A thermoelectric module cools this part, and chamber air gives up its moisture on it. Datum: centre of the module's cold face, which stands upright.

- Module: 40 x 40 mm, needs a flat face.
- Clamping: two M4 screws, 25 mm left and right, 500 N each, arrive from the module's side and reach 4.3 mm past its cold face.
- A temperature probe with a 4 mm long M3 stud goes on the side away from the module.
- Air passage: 48 mm deep from the module's face, free from 28 mm below to 49 mm above the datum.
- Water must run down to a felt wick, 12 x 5 mm. Its top is 25.5 mm below the datum, within 5 mm of the module's face plane. A funnel round it catches drips: 66 mm wide, from 1.5 mm behind the face plane to 21 mm in front, its rim 28 mm below the datum.
- It runs near 0 °C, always wet, and may frost.
- 2,000 a year.

Aluminium 6063-T6 conducts well and extrudes into fins, so the sink is a sawn length of one comb section, then milled flat on the module's side, drilled, tapped and anodised against the water. As extruded, a face this wide may be 0.25 mm out of flat, and the module bears only a few hundredths. The die adds 0.5 mm to the base for this cut.

The base is 62 mm wide and 5 mm thick. The clamp bends it most over the module's centre: 500 x 25 - 500 x 10 = 7,500 N mm on 250 mm³, or 30 MPa. It also gives the M4 screws their full 4.3 mm of thread.

Six fins, 2 mm thick and 14 mm high, stand upright, so drops run down them. The 6 mm gaps leave room for frost and are easy for the die. The fins end 21 mm from the centre, which leaves flat strips for the screws and the probe.

It is 60 mm high, from 26 mm below to 34 mm above the datum. Its lower edge presses 0.5 mm into the wick, so water from the middle of the base passes straight into the felt. The rest, with all that runs down the fins, drips into the funnel, which reaches 2 mm past the sink at either side and in front of the fins.

CAD program (build123d, mm):

```python
"""Cold sink. The origin is the datum; Y points up and Z away from the module."""

from math import radians, tan
from build123d import *

CLAMP_X = 25
PROBE_AT = (26, 20)
COLD_W, COLD_SPAN, COLD_BASE, COLD_FIN, COLD_PITCH, COLD_COUNT = 62, (-26, 34), 5, (2, 14), 8, 6


class Round(BasePartObject):
    """A cylinder from z0 to z1, or a cone that narrows toward z1."""

    def __init__(self, d, z0, z1, angle=0, mode=Mode.ADD):
        plane, height = Plane((0, 0, z0), z_dir=(0, 0, z1 - z0)), abs(z1 - z0)
        tip = d / 2 - height * tan(radians(angle))
        super().__init__(Solid.make_cone(d / 2, tip, height, plane) if angle else Solid.make_cylinder(d / 2, height, plane), mode=mode)


def comb(width, base, fin, places):
    """The section of a finned sink, its flat face on v = 0."""
    points = [(width / 2, base), (width / 2, 0), (-width / 2, 0), (-width / 2, base)]
    for u in places:
        points += [(u - fin[0] / 2, base), (u - fin[0] / 2, base + fin[1]), (u + fin[0] / 2, base + fin[1]), (u + fin[0] / 2, base)]
    points = [(round(u, 6), v) for u, v in points]
    return [p for p in points if points.count(p) == 1]


COLD_SECTION = comb(COLD_W, COLD_BASE, COLD_FIN, [(i - (COLD_COUNT - 1) / 2) * COLD_PITCH for i in range(COLD_COUNT)])
CLAMPS = [(-CLAMP_X, 0), (CLAMP_X, 0)]

with BuildPart() as sink:
    with BuildSketch(Plane.XZ.offset(-COLD_SPAN[1])):
        Polygon(*COLD_SECTION, align=None)
    extrude(amount=COLD_SPAN[1] - COLD_SPAN[0])
    with Locations(CLAMPS):
        Round(4, 0, COLD_BASE, mode=Mode.SUBTRACT)
    with Locations(PROBE_AT):
        Round(3, 0, COLD_BASE, mode=Mode.SUBTRACT)

result = sink.part
```
